Two of these tie the landing skids of a 43 kg spraying drone together and carry its tank; 600 a year.

Take the middle of the part as datum, x sideways. At each end it enters a skid fitting with a 12.1 mm bore, whose floor is at x = ±230.5, and a vertical 3 mm spring pin crosses it at ±219. A leg fitting, also bored 12.1 mm, slides on from each end to x = ±135, where a 3 mm pin crosses from front to back. Between the legs the tank rests on top in a groove of 7 mm radius.

In the worst landing the skids push up with 319 N each at x = ±238. The legs push down with 169 N each, and the tank with 300 N spread over x = ±123.

Expect wet ground and spray chemicals.

I take the bending at the middle without any help from the legs: 319 × 0.238 − 169 × 0.135 − 150 × 0.0615 = 44 N m. The fittings set the outside at 12 mm, so wall and alloy must do the work.

With a 2 mm wall the section modulus is 136 mm³ and the stress 323 MPa. 6061 would bend at about 275, so the tube is 7075-T6, which yields near 500. A 1 mm wall would reach that limit too.

It is drawn tube, sawn to 461 mm so that it stops on the floors of both skid fittings, then drilled in a jig and anodised. Left bare, it would not suit wet ground and spray: 7075 pits, most of all inside the fittings and round the steel pins, where rinsing does not reach. The anodising comes after drilling, so that it lines the pin holes too, and is sealed and 20 µm thick, as is usual outdoors; that adds about 0.02 mm to the diameter, which the 12.1 mm bores still take. Driving the pins can scratch it in their holes, so they go in with waterproof grease. Spray should be rinsed off all the same. The leg pins cross horizontally, through the neutral axis, where a hole costs almost no strength. The vertical holes are near the ends, where the moment is small. A 0.5 mm chamfer at each end helps the fittings on.

The part in FreeCAD (millimetres):

```python
"""Cross tube, drawn along Z from its middle: Z here is the brief's x, X is vertical and Y runs from front to back."""

import FreeCAD as App
import Part
from FreeCAD import Vector

LEAD_IN = 0.5
LEG_X = 135
SKID_X = 238
TUBE_D, TUBE_WALL = 12, 2
TEE_FLOOR = 1.5
TEE_PIN_D = 3
SKID_TEE = (TUBE_D, 28, 19)  # tube, length from the run's axis, place of the branch's pin or bolt
TO_X = Vector(1, 0, 0)
TO_Y = Vector(0, 1, 0)


def circles_of(part, radius):
    return [e for e in part.Edges if isinstance(e.Curve, Part.Circle) and abs(e.Curve.Radius - radius) < 1e-4]


def make_tube(d, wall, start, end, holes_x=(), holes_y=(), lead_in=0):
    """A tube along Z, drilled across X and across Y at (z, diameter), with a lead-in on both ends."""
    base = Vector(0, 0, start)
    tube = Part.makeCylinder(d / 2, end - start, base)
    tube = tube.cut(Part.makeCylinder(d / 2 - wall, end - start, base))
    if lead_in:
        tube = tube.makeChamfer(lead_in, circles_of(tube, d / 2))
    for axis, holes in ((TO_X, holes_x), (TO_Y, holes_y)):
        for z, size in holes:
            tube = tube.cut(Part.makeCylinder(size / 2, 2 * d, Vector(0, 0, z) - axis * d, axis))
    return tube


def both_ways(z, d):
    return [(-z, d), (z, d)]


# the cross tube stops on the floors of its skid fittings
CROSS_HALF = SKID_X - (TUBE_D / 2 + TEE_FLOOR)

result = make_tube(
    TUBE_D,
    TUBE_WALL,
    -CROSS_HALF,
    CROSS_HALF,
    both_ways(SKID_X - SKID_TEE[2], TEE_PIN_D),
    both_ways(LEG_X, TEE_PIN_D),
    LEAD_IN,
)  # sizes before anodising, which follows the drilling
Part.show(result)
```
